- Carries the ball of a bedroom projector from behind, so that it can tilt about a level axis.
- Datum: table top, and the ball's upright axis; x runs toward the back.
- Ball: 55 mm radius, centre 68.5 mm up. At the back a 20 mm friction washer ends at x = 50.
- Pivot: an 8.2 mm spigot through the stand, ending at x = 54.1. Behind the stand it carries a 0.3 mm shim and a spring washer 2.0 mm high when fitted, both 16 mm across, which need centring.
- A cemented cover closes the back: outer face at x = 57, skin 1.4 mm, joint at x = 53. Its two 2 mm dowels lie on the centre line, 82.5 and 17 mm up, with tips at x = 52 and 50.
- Three bought rubber feet, 10 mm across, 3 mm high.
- Load: 50 N down on the ball's axis.
- Whole product: 260 g, centred at x = 6, 60 mm up; must stand on a 10 degree slope.
- 100,000 a year, indoors.

The 50 N acts 50 mm in front of the pivot face, so the stand must carry 2.5 N m from the pivot down into its base. I make ring and arm as one ABS moulding, which leaves no joint at the foot, where that moment turns the corner.

The arm is 40 mm wide at the pivot and about 48 at the foot. Its front skin is 1.8 mm, as the spring stack requires, and five 1.2 mm ribs tie it to the cemented cover, which the load needs. At 40 mm up, where the arm is about 44 mm wide, the open section has a modulus of some 47 mm³, so 2.5 N m would put 53 MPa on the ribs' edges; ABS bears about 40. Closed to a box, the arm has about 270 mm³ and sees 9 MPa. The cover must therefore be cemented along the rim and every rib, not clipped on. The arm bends into the ring at a 25.5 mm radius, and over the ring its skin grows to 3.4 mm.

The ring is 88.6 mm across, hollowed from below, with a 47 mm hole. The feet lie on a 34 mm radius, one in front and two behind at x = 18.5. Tipping backward takes atan(12.5 / 60), about 12 degrees. Shallow round marks lie above them.

A collar of 16.8 mm bore centres the washers. Slides form the arm's face and its ribbed back.

CAD program (FreeCAD, mm):

```python
"""Stand."""

import math
import FreeCAD as App
import Part
from FreeCAD import Vector

CENTRE_Z = 68.5
DRAFT = 1
BOSS_R = 2.4
BASE_R, BASE_HOLE_R, BASE_Z, BASE_TOP, FOOT_Z, FOOT_R, FOOT_ANGLES = 44.3, 23.5, 0.5, 5, 3, 34, (180, 57, -57)
BASE_ROUND = 0.8
STAND_X, HUB_R, STAND_TAPER, STAND_WALL, BEND_R = 50, 20, 3.5, 1.8, 25.5
BACK_X, BACK_R, COVER_DEPTH, COVER_WALL = 57, 25, 4, 1.4  # the arm's back
COVER_PINS, STAND_RIBS = [(54, CENTRE_Z + 14), (52, 17)], (-14, -7, 0, 7, 14)
RING_SKIN = 3.4  # the ring carries the arm's whole moment
PIVOT_HOLE = 8.4
WASHER_D = 16
SLOPE = math.tan(math.radians(DRAFT))
RIB_SLOPE = math.tan(math.radians(0.6))
X, Y, Z = Vector(1, 0, 0), Vector(0, 1, 0), Vector(0, 0, 1)


def polar(r, angle):
    return r * math.cos(math.radians(angle)), r * math.sin(math.radians(angle))


def arc_outline(start, middle, end, *corners):
    """A closed wire: an arc, then straight lines through the corners back to its start."""
    lines = Part.makePolygon([end, *corners, start])
    return Part.Wire([Part.Arc(start, middle, end).toShape()] + lines.Edges)


def pin(r, tip, root):
    """A drafted post or cored hole, of radius r at the height tip."""
    depth = abs(root - tip)
    return Part.makeCone(r, r + depth * SLOPE * 0.6, depth, Vector(0, 0, tip), Vector(0, 0, root - tip))


def holes(places, d, z0, z1):
    return [Part.makeCylinder(d / 2, z1 - z0, Vector(x, y, z0)) for x, y in places]


def on_screw_axis(body, x, z):
    return body.rotated(Vector(), Y, 90).translated(Vector(x, 0, z))


def pivot_disc(r, depth):
    return Part.makeCylinder(r, depth, Vector(STAND_X, 0, CENTRE_Z), X)


def rib(width, height, depth):
    """A drafted rib along Y, from its thick root at the origin to its free edge of width by height."""
    draft = depth * RIB_SLOPE
    w, h = width / 2, height / 2
    return Part.makeWedge(-w - draft, 0, -h - draft, -h, -w, w + draft, depth, h + draft, h, w)


def behind(x, r, inset):
    """All that lies behind and under an upright at x which bends at radius r into the base; inset moves the face back."""
    z = (BASE_TOP if x == STAND_X else BASE_Z) + r
    dx, dz = polar(r + inset, -45)
    outline = arc_outline(
        Vector(x - r, -40, z - r - inset),
        Vector(x - r + dx, -40, z + dz),
        Vector(x + inset, -40, z),
        Vector(x + inset, -40, 110),
        Vector(90, -40, 110),
        Vector(90, -40, -20),
        Vector(x - r, -40, -20),
    )
    return Part.Face(outline).extrude(Vector(0, 80, 0))


def upright_outline(x, r):
    y, z = polar(r, STAND_TAPER)
    down, out = polar(80, STAND_TAPER)
    return arc_outline(
        Vector(x, y, CENTRE_Z + z),
        Vector(x, 0, CENTRE_Z + r),
        Vector(x, -y, CENTRE_Z + z),
        Vector(x, -y - out, CENTRE_Z + z - down),
        Vector(x, y + out, CENTRE_Z + z - down),
    )


def upright(inset):
    """The arm's outline: round at the pivot, wider at the foot, drafted toward the back."""
    r = HUB_R + 0.3 - inset
    x = STAND_X - BEND_R - 2
    return Part.makeLoft([upright_outline(x, r), upright_outline(x + 40, r - 40 * RIB_SLOPE)], True, True)


def base_disc(inset, top):
    r = BASE_R - inset
    return Part.makeCone(r, r - (top - BASE_Z) * SLOPE, top - BASE_Z, Vector(0, 0, BASE_Z))


def slab(top):
    """A plate wider than the base, up to the height top."""
    return Part.makeBox(120, 120, top, Vector(-60, -60, 0))


feet, blend = [polar(FOOT_R, a) for a in FOOT_ANGLES], HUB_R + 6.7

# where the arm blends into the ring
foot = (
    Part.makeBox(STAND_X, 2 * blend, 5, Vector(0, -blend, BASE_TOP - 2))
    .cut([Part.makeCylinder(3, STAND_X, Vector(0, y, BASE_TOP + 3), X) for y in (-blend, blend)])
    .fuse(upright(0))
    .removeSplitter()
    .common(behind(STAND_X, BEND_R, 0))
)

back_rib = rib(1.2, CENTRE_Z + 4, 16).rotated(Vector(), Z, -90)
ribs = [back_rib.translated(Vector(BACK_X - COVER_WALL - 16, y, CENTRE_Z / 2 + 4)) for y in STAND_RIBS]
ribs += [on_screw_axis(pin(BOSS_R, 0, -8), *spot) for spot in COVER_PINS]
ribs = (
    pivot_disc(WASHER_D / 2 + 1.8, 10)  # a collar round the pivot's washers
    .fuse(ribs)
    .removeSplitter()
    .cut(on_screw_axis(pin(WASHER_D / 2 + 0.4, 0, 10), STAND_X, CENTRE_Z))
    .common(behind(STAND_X, BEND_R, 1))
    .cut(behind(BACK_X, BACK_R, -COVER_WALL - 0.1))
    .cut(base_disc(1, 30))
)

arm = (
    upright(0)
    .common(behind(STAND_X, BEND_R, 0))
    .cut(behind(BACK_X, BACK_R, -COVER_DEPTH))
    .cut(base_disc(1, 30))
    .cut(Part.makeBox(200, 200, 40, Vector(-100, -100, BASE_Z + 1 - 40)))
    .cut(upright(COVER_WALL + 0.2).common(behind(STAND_X, BEND_R, STAND_WALL)))
)

hollow = (
    upright(2.5)
    .common(behind(STAND_X, BEND_R, RING_SKIN))
    .fuse(slab(BASE_TOP - RING_SKIN))
    .common(base_disc(STAND_WALL, 20))
    .cut(Part.makeCylinder(BASE_HOLE_R + STAND_WALL, FOOT_Z))
    .fuse(holes(feet, 10.4, 1, FOOT_Z))
)
foot_rib = rib(28, 1.2, 20).rotated(Vector(), X, -90)
# ribs under the arm's foot
hollow = hollow.cut([foot_rib.translated(Vector(BASE_R - 14, y, BASE_Z + 20)) for y in STAND_RIBS])

base = (
    foot.fuse(slab(BASE_TOP))
    .removeSplitter()
    .common(base_disc(0, 20))
    .cut(pin(BASE_HOLE_R, BASE_Z, BASE_TOP))
)
hole_rim = [e for e in base.Edges if len(e.Vertexes) == 1 and e.BoundBox.ZMin > BASE_TOP - 0.01]
base = base.makeFillet(BASE_ROUND, hole_rim)

# the ring's outer edge is rounded up to the arm's foot
round_z = BASE_TOP - BASE_ROUND
round_x = BASE_R - (round_z - BASE_Z) * SLOPE - BASE_ROUND / math.cos(math.radians(DRAFT))
arc = [Vector(round_x + dx, 0, round_z + dz) for dx, dz in (polar(BASE_ROUND, a) for a in (DRAFT, 45, 90))]
rim = Part.Face(arc_outline(*arc, Vector(BASE_R + 1, 0, BASE_TOP + 1))).revolve(Vector(), Z, 360)
base = base.cut(rim.cut(Part.makeBox(STAND_X, 2 * blend, 10, Vector(0, -blend, 0))))

stand = (
    base.fuse([arm] + ribs.Solids)
    .removeSplitter()
    .cut(hollow)
    .cut(holes(feet, 10, BASE_TOP - 0.4, BASE_TOP))
)
for spot in COVER_PINS:
    stand = stand.cut(on_screw_axis(pin(1.1, -2.3, 4), *spot))
stand = stand.cut(pivot_disc(PIVOT_HOLE / 2, 3))

result = stand.removeSplitter()
Part.show(result)
```
